Design the housing that closes the rear of a robot's motor unit and shelters its driver board.

Datum: centre of the carrying profile's rear end face; up and rearward positive.
- Profile: 50 x 25 mm, with two M6 threads in the end face, 12.5 mm each side.
- Covers beside the profile and a bracket under it end 1 to 3 mm ahead of the datum. There they reach 29.4 mm to each side, one cover 45.5 mm up, and the bracket 28 mm down.
- Board: 70 x 70 x 1.6 mm, centred 7.5 mm low, M3 holes at 61 x 34 mm, connectors with plugs up to 11 mm tall.
- Motor leads enter from the front about 45 mm up. A 2.3 mm fibre lead passes straight through, 32.5 mm up.
- A removable rear lid carries sockets that reach 12 mm inward; their leads need slack.
- A 12.7 mm ribbon leaves at the lid.
- About 0.4 kg with contents. Annual need: 5.

A thin shell with an inner cross wall, bosses and hollow lugs would need a complex mould. Five a year don't justify one, so it is printed in PA12 powder, without support.

The shell is a hexagon 118 mm across flats and 55 mm long, with 4 mm walls. Its front opening is 100 mm across flats, which clears the taller cover's corner. A 4 mm cross wall bolts to the profile's end with two M6 screws. It is a 76 x 60 mm plate on six spokes. The window between the two upper spokes lets motor leads and fibre through.

Four 8 mm bosses carry the board. From its face to the lid is 37 mm. Less 12 for the sockets and up to 11 for the plugs, 14 mm remains for loops of lead, so the lid can be lifted before unplugging.

Six corner bosses take M3 inserts for the lid. The ribbon leaves through an 18 x 4 mm notch in the rim. Six raised lugs outside are hollow, with 3 mm outer and end walls and sides of 4 to 6 mm.

CAD program (FreeCAD, mm):

```python
"""Drum. Its open front is z = 0, 4 mm ahead of the brief's datum; z runs rearward and y is up."""

import math
import FreeCAD as App
import Part
from FreeCAD import Vector

SIDES = (1, -1)
CELL = 25
CARRIER_TO = 46
DRUM_FROM = 42
DRUM_TO = 97
DRUM_AF = 118
DRUM_WALL = 4
DRUM_R = 10
DRUM_L = DRUM_TO - DRUM_FROM
LUG_W, LUG_FOOT, LUG_L, LUG_H, LUG_WALL, RIM_W = 30, 38, 32, 9, 3, 9
SPIDER_T, SPIDER_W, SPIDER_H, SPOKE_W = 4, 76, 60, 12
BOARD_BOSS_D, LID_BOSS_D, LID_BOSS_L = 8, 10, 12
LID_SCREW_R = 59
NOTCH_W, NOTCH_L, NOTCH_TURN, NOTCH_RIM = 18, 4, 210, 3
BOARD_UP = -7.5
BOARD_BOSS = 8
BOARD_HOLES = (61, 34)
SPIDER_Z = CARRIER_TO - DRUM_FROM
BOARD_Z = SPIDER_Z + SPIDER_T + BOARD_BOSS
CLEAR = {1.6: 1.8, 3: 3.4, 4: 4.5, 5: 5.5, 6: 6.6}
INSERTS = {3: 4, 4: 6, 5: 7}
INSERT_ROOM = 2


def polar(r, angle, z=0):
    return Vector(r * math.cos(math.radians(angle)), r * math.sin(math.radians(angle)), z)


def turned(shape, angles):
    """Copies of the shape, turned about the drum's axis."""
    return [shape.rotated(Vector(0, 0, 0), Vector(0, 0, 1), angle) for angle in angles]


def centred_box(length, width, height, x, z):
    """A box centred on (x, 0), up from z."""
    return Part.makeBox(length, width, height, Vector(x - length / 2, -width / 2, z))


def insert_hole(d):
    """For a heat-set insert, down from z = 0."""
    return Part.makeCylinder((d + 1) / 2, INSERTS[d] + INSERT_ROOM, Vector(0, 0, 0), Vector(0, 0, -1))


def drum_outline(inset):
    r = max(DRUM_R - inset, 2)
    arcs = []
    for angle in range(0, 360, 60):
        centre = polar((DRUM_AF / 2 - inset - r) / math.cos(math.radians(30)), angle)
        arcs.append(Part.Arc(*[centre + polar(r, angle + turn) for turn in (-30, 0, 30)]))
    edges = []
    for i, arc in enumerate(arcs):
        edges.append(Part.LineSegment(arcs[i - 1].EndPoint, arc.StartPoint).toShape())
        edges.append(arc.toShape())
    return Part.Face(Part.Wire(edges))


def drum_prism(inset, z, length):
    prism = drum_outline(inset).extrude(Vector(0, 0, length))
    prism.translate(Vector(0, 0, z))
    return prism


def board_holes():
    return [(sx * BOARD_HOLES[0] / 2, BOARD_UP + sy * BOARD_HOLES[1] / 2) for sx in SIDES for sy in SIDES]


FLATS = range(30, 390, 60)
CORNERS = range(0, 360, 60)

drum = drum_prism(0, 0, DRUM_L)

foot = DRUM_AF / 2
lug = Part.Face(Part.makePolygon([
    Vector(foot, -LUG_FOOT / 2, 0),
    Vector(foot + LUG_H, -LUG_W / 2, 0),
    Vector(foot + LUG_H, LUG_W / 2, 0),
    Vector(foot, LUG_FOOT / 2, 0),
    Vector(foot, -LUG_FOOT / 2, 0),
])).extrude(Vector(0, 0, LUG_L))
lug = lug.makeFillet(2, [
    e for e in lug.Edges
    if abs(e.CenterOfMass.z - LUG_L / 2) < 0.01 and e.CenterOfMass.x > foot + LUG_H / 2
])
drum = drum.multiFuse(turned(lug, FLATS)).removeSplitter()

drum = drum.cut(drum_prism(RIM_W, 0, LUG_WALL))
drum = drum.cut(drum_prism(DRUM_WALL, LUG_WALL, DRUM_L))

# the lugs are hollow
hollow = centred_box(2 * (LUG_H - LUG_WALL), LUG_W - 2 * LUG_WALL, LUG_L - 2 * LUG_WALL, DRUM_AF / 2, LUG_WALL)
drum = drum.cut(turned(hollow, FLATS)).removeSplitter()

spoke = centred_box(2 * DRUM_AF, SPOKE_W, SPIDER_T, 0, SPIDER_Z)
spider = centred_box(SPIDER_W, SPIDER_H, SPIDER_T, 0, SPIDER_Z).multiFuse(turned(spoke, (0, 120, 240)))
spider = spider.removeSplitter().common(drum_prism(DRUM_WALL / 2, SPIDER_Z, SPIDER_T))
drum = drum.fuse(spider).removeSplitter()

bosses = [
    Part.makeCylinder(BOARD_BOSS_D / 2, BOARD_BOSS, Vector(x, y, SPIDER_Z + SPIDER_T))
    for x, y in board_holes()
]
bosses += [
    Part.makeCylinder(LID_BOSS_D / 2, LID_BOSS_L, polar(LID_SCREW_R, angle, DRUM_L - LID_BOSS_L))
    for angle in CORNERS
]
drum = drum.multiFuse(bosses).removeSplitter()

holes = [insert_hole(3).translated(polar(LID_SCREW_R, angle, DRUM_L)) for angle in CORNERS]
holes += [insert_hole(3).translated(Vector(x, y, BOARD_Z)) for x, y in board_holes()]
holes += [
    Part.makeCylinder(CLEAR[6] / 2, SPIDER_T, Vector(side * CELL / 2, 0, SPIDER_Z))
    for side in SIDES
]
drum = drum.cut(holes)

notch_rim = centred_box(2 * NOTCH_RIM, NOTCH_W + 2 * NOTCH_RIM, NOTCH_L + NOTCH_RIM,
                        DRUM_AF / 2, DRUM_L - NOTCH_L - NOTCH_RIM)
notch = centred_box(4 * DRUM_WALL, NOTCH_W, NOTCH_L, DRUM_AF / 2, DRUM_L - NOTCH_L)
drum = drum.fuse(turned(notch_rim, [-NOTCH_TURN])[0]).removeSplitter()
drum = drum.cut(turned(notch, [-NOTCH_TURN])[0])

result = drum.removeSplitter()
Part.show(result)
```
